Inside a paint robot's upright arm, a link carries the motion of a crank at the shoulder to the elbow.
- Pin centres 1,000 mm apart.
- At each end a bought rod end with an M24 × 2 male thread; its shank ends 94 mm from the pin centre.
- A 12 mm high lock nut on each shank needs the space from 52 to 64 mm from the pin centre.
- Load: 30 kN, push and pull, at the drive's peak.
- Length must be adjustable at assembly.
- Dry inside, 300 a year.

Pushing decides the size, since a long link buckles before it yields. Tube of 35 mm with an 8 mm wall has a second moment of 67,000 mm⁴ and buckles at about 139 kN over 1,000 mm, 4.6 times the load. A solid bar of the same area would be only 29 mm across and leave under 3 mm of metal round an M24 thread.

The tube is S355, sawn to 872 mm so that each end stops at the lock nut. Its 19 mm bore is smaller than the 22 mm tapping drill, so the thread is cut in full metal. Threads are 36 mm deep and the shanks engage 30 mm, which leaves room for adjustment; half a turn of a rod end moves its pin 1 mm. The weakest section is round the thread: 30,000 N over 510 mm² is 59 MPa.

CAD program (build123d, mm):

```python
"""Parallel rod."""

import math
from collections import namedtuple
from build123d import *

ARM_LENGTH = 1000
LEAD_IN = 0.5
THREAD_PITCH = {3: 0.5, 4: 0.7, 5: 0.8, 6: 1, 8: 1.25, 10: 1.5, 12: 1.75, 16: 2, 20: 1.5, 24: 2}
TAP_DRILL = {3: 2.5, 4: 3.3, 5: 4.2, 6: 5, 8: 6.8, 10: 8.5, 12: 10.2, 16: 14, 20: 18.5, 24: 22}
ROD_D = 35
ROD_WALL = 8
ROD_START = 64
UP, DOWN = Location(), Rot(180, 0, 0)
RIGHT, LEFT = Location(Plane.YZ), Location(Plane(origin=(0, 0, 0), x_dir=(0, -1, 0), z_dir=(-1, 0, 0)))
FRONT = Location(Plane.XZ)
SIDE = {1: RIGHT, -1: LEFT}


def up(z):
    return Pos(0, 0, z)


def polar(r, angle):
    return r * math.cos(math.radians(angle)), r * math.sin(math.radians(angle))


def belt(circles, at=UP, inset=0):
    """The face inside a line laid anticlockwise round circles (x, y, r); a negative r is a hollow corner."""
    circles = [(Vector(x, y), r - inset) for x, y, r in circles]
    normals, edges = [], []
    for (a, ra), (b, rb) in zip(circles, circles[1:] + circles[:1]):
        normals.append(math.degrees(math.atan2((b - a).Y, (b - a).X) - math.acos((ra - rb) / (b - a).length)))
    for k, (c, r) in enumerate(circles):
        first, last, (after, r_after) = normals[k - 1], normals[k], circles[(k + 1) % len(circles)]
        sweep = (last - first) % 360 - (360 if r < 0 else 0)
        edges.append(Edge.make_three_point_arc(*(c + Vector(polar(r, first + sweep * t)) for t in (0, 0.5, 1))))
        edges.append(Edge.make_line(c + Vector(polar(r, last)), after + Vector(polar(r_after, last))))
    return at * Face(Wire(edges))


def polygon(points, at=UP):
    return at * Face(Wire.make_polygon([(x, y, 0) for x, y in points]))


Flat = namedtuple("Flat", "name at length width over", defaults=[6])
Bore = namedtuple("Bore", "name at d depth over island fit", defaults=[0, 0, False])
Holes = namedtuple("Holes", "name at d depth tap thread ream bore sunk over countersink", defaults=[0, 0, False, 0, 0, 0, 0])
Rebate = namedtuple("Rebate", "name at land depth over")  # all round the outside of a land
Slot = namedtuple("Slot", "name at length d over")  # the track of a cutter along x


def tapped(name, at, size, thread, through=False):
    return Holes(name, at, TAP_DRILL[size], thread + (5 if through else 3) * THREAD_PITCH[size], size, thread + 2.5 * THREAD_PITCH[size] * through)


def tools_of(cut):
    """The metal that a machined feature takes away."""
    if isinstance(cut, Flat):
        return [cut.at * Pos(-cut.length / 2, -cut.width / 2, 0) * Solid.make_box(cut.length, cut.width, cut.over)]
    if isinstance(cut, Slot):
        return [cut.at * Solid.extrude(belt([(side * cut.length / 2, 0, cut.d / 2) for side in SIDE]), (0, 0, cut.over))]
    if isinstance(cut, Rebate):
        normal = cut.at.z_axis.direction
        return [Solid.extrude(Pos(normal * -cut.depth) * (cut.at * disc(1000) - cut.land).face(), normal * (cut.depth + cut.over))]
    if isinstance(cut, Bore):
        r, inner, lead = cut.d / 2, cut.island / 2, LEAD_IN * cut.fit
        wall = [(r, -lead), (r + lead, 0), (r + lead, cut.over)] if not inner else [(r, cut.over)]
        hub = [(inner - lead, cut.over), (inner - lead, 0), (inner, -lead)] if inner else [(0, cut.over)]
        points, places = [(inner, -cut.depth), (r, -cut.depth), *wall, *hub], [cut.at]
    else:
        r, places = cut.d / 2, cut.at
        points = [(0, -cut.depth), (r, -cut.depth)]
        if cut.tap:
            points, r = points + [(r, -cut.thread), (cut.tap / 2, -cut.thread)], cut.tap / 2
        if cut.bore:
            points, r = points + [(r, -cut.sunk), (cut.bore / 2, -cut.sunk)], cut.bore / 2
        if cut.countersink:
            points, r = points + [(r, r - cut.countersink / 2), (cut.countersink / 2, 0)], cut.countersink / 2
        points += [(r, cut.over), (0, cut.over)]
    tool = Solid.revolve(polygon(dict.fromkeys(points), FRONT), 360, Axis.Z)
    return [at * tool for at in places]


def machine(cuts):
    for cut in cuts:
        add(tools_of(cut), mode=Mode.SUBTRACT, clean=False)


def disc(r, x=0):
    return Pos(x, 0) * Face(Wire.make_circle(r))


ROD_TAPS = tapped("rod ends", [up(ROD_START) * DOWN, up(ARM_LENGTH - ROD_START)], 24, 36)

with BuildPart() as tube:
    with BuildSketch(Plane.XY.offset(ROD_START)):
        Circle(ROD_D / 2)
        Circle(ROD_D / 2 - ROD_WALL, mode=Mode.SUBTRACT)
    extrude(amount=ARM_LENGTH - 2 * ROD_START)
    machine([ROD_TAPS])

result = tube.part
```
